- Ties the two landing legs of a drone together under its thin floor, so that they can't spread.
- Datum: the floor's centre; the legs stand to left and right.
- Above: a flat floor, 3 mm thick.
- Below: two leg sockets, centred 82 mm left and right. Each has a level top, 44 mm fore and aft and 56 mm across, with M3 threads 32 mm apart fore and aft and 38 mm across.
- In a hard landing one leg puts in 56 N m, bending the floor's middle up or down. Fore-and-aft twisting is left to the floor.
- Room: 105 mm fore and aft, between payload hangers; 26 mm down from the floor; under the floor a nut stands 120 mm left, and screw heads 123 mm right.
- Light, cheap, outdoors.
- A year's need is 150.

The part needs bending depth but has only 26 mm of it. A stock 6061 channel, 50.8 x 25.4 x 3 mm, fits that room with its web against the floor and its flanges down. Its section modulus is about 960 mm³, so 56 N m gives 58 MPa at the flange edges. It weighs 170 g.

The channel is 44.8 mm wide inside. The sockets' 44 mm tops sit between the flanges.

At 150 a year, sawing to length and drilling in a jig is all it takes. The length is 220 mm, which leaves 9 mm beyond the outermost screws and stays clear of the nut at 120 mm and the screw heads at 123 mm. Eight 3.4 mm holes go through the web, at 63 and 101 mm from the middle on each side. The same screws clamp floor, channel and sockets together.

CAD program (build123d, mm):

```python
"""Leg bridge. Along x, lying on its back."""

import math
from build123d import *

FLOOR_Z = 469
M3_CLEAR = 3.4
TRACK = 392
LEG_SPLAY = 14
PLUG_D = 17.5
SKID_Z = PLUG_D / 2
BRIDGE_W, BRIDGE_H, BRIDGE_WALL, BRIDGE_L = 50.8, 25.4, 3, 220  # a channel under the floor, which keeps the legs from spreading up to 240 N m
LEG_Z = FLOOR_Z - BRIDGE_WALL
LEG_Y = TRACK / 2 - (LEG_Z - SKID_Z) * math.tan(math.radians(LEG_SPLAY))
LEG_SCREW_PITCH = (32, 38)
MIN_Z = (Align.CENTER, Align.CENTER, Align.MIN)
LEG_SCREWS = [(i * LEG_SCREW_PITCH[0] / 2, j * LEG_SCREW_PITCH[1] / 2) for i in (1, -1) for j in (1, -1)]
LEG_HOLES = [(x, side * LEG_Y + y) for side in (1, -1) for x, y in LEG_SCREWS]
BRIDGE_HOLES = [(y, x) for x, y in LEG_HOLES]

with BuildPart() as bridge:
    with BuildSketch(Plane.YZ):
        Rectangle(BRIDGE_W, BRIDGE_H, align=(Align.CENTER, Align.MIN))
        with Locations((0, BRIDGE_WALL)):
            Rectangle(BRIDGE_W - 2 * BRIDGE_WALL, BRIDGE_H, align=(Align.CENTER, Align.MIN), mode=Mode.SUBTRACT)
    extrude(amount=BRIDGE_L / 2, both=True)
    with Locations(BRIDGE_HOLES):
        Cylinder(M3_CLEAR / 2, BRIDGE_WALL, align=MIN_Z, mode=Mode.SUBTRACT)

result = bridge.part
```
